- Four of these hold a turntable's bearing plate above a trolley deck.
- The deck's top and the plate's underside are 85 mm apart, and must stay parallel so that the table turns level.
- The four stand at the corners of a 180 x 260 mm rectangle.
- From below, an M6 screw reaches 11 mm into the pillar. From above, another M6 reaches 10 mm in.
- A motor bracket's edge is 20 mm from the pillar's axis.
- Load: table and part weigh up to 600 N together. Off-centre, one pillar may carry all of it.
- Indoors, dusty, under a cover.
- 200 a year.

Each pillar is a plain round of 6061, parted from 20 mm bar, faced to 85 mm and tapped M6 at both ends. Length is the size that matters, since a difference between pillars tilts the table. Turning gives that length directly, where a bent bracket would not.

Strength is no issue. The section round the thread is about 286 mm², so 600 N presses it with 2 MPa. The diameter is chosen for its end faces: 20 mm gives a broad, square seat that keeps the plate from rocking, and stays 10 mm clear of the motor bracket.

The threads are 14 mm deep, with the core hole 2 mm deeper, so neither screw can bottom before it clamps. Both ends are alike, so a pillar cannot go in the wrong way up. A 0.5 mm chamfer keeps burrs off the seats.

The part in FreeCAD (millimetres):

```python
"""Pillar."""

import FreeCAD as App
import Part
from FreeCAD import Vector

PITCH = {3: 0.5, 4: 0.7, 5: 0.8, 6: 1, 8: 1.25, 10: 1.5, 12: 1.75, 20: 2.5}
deck_z = 48
deck_t = 5
deck_top = deck_z + deck_t
top_plate_z = 138
Z = Vector(0, 0, 1)

pillar_l = top_plate_z - deck_top


def bore(shape, places, d, depth):
    for spot, way in places:
        shape = shape.cut(Part.makeCylinder(d / 2, depth, spot, -way))
    return shape


def blind_tap(shape, places, m, depth):
    """A thread with its core hole two pitches deeper."""
    shape = bore(shape, places, m, depth)
    return bore(shape, places, m - PITCH[m], depth + 2 * PITCH[m])


d = 20
length = pillar_l
m = 6

p = Part.makeCylinder(d / 2, length)
p = p.makeChamfer(0.5, [e for e in p.Edges if isinstance(e.Curve, Part.Circle)])
p = blind_tap(p, [(Vector(0, 0, 0), -Z), (Vector(0, 0, length), Z)], m, 2 * m + 2)

result = p
Part.show(result)
```
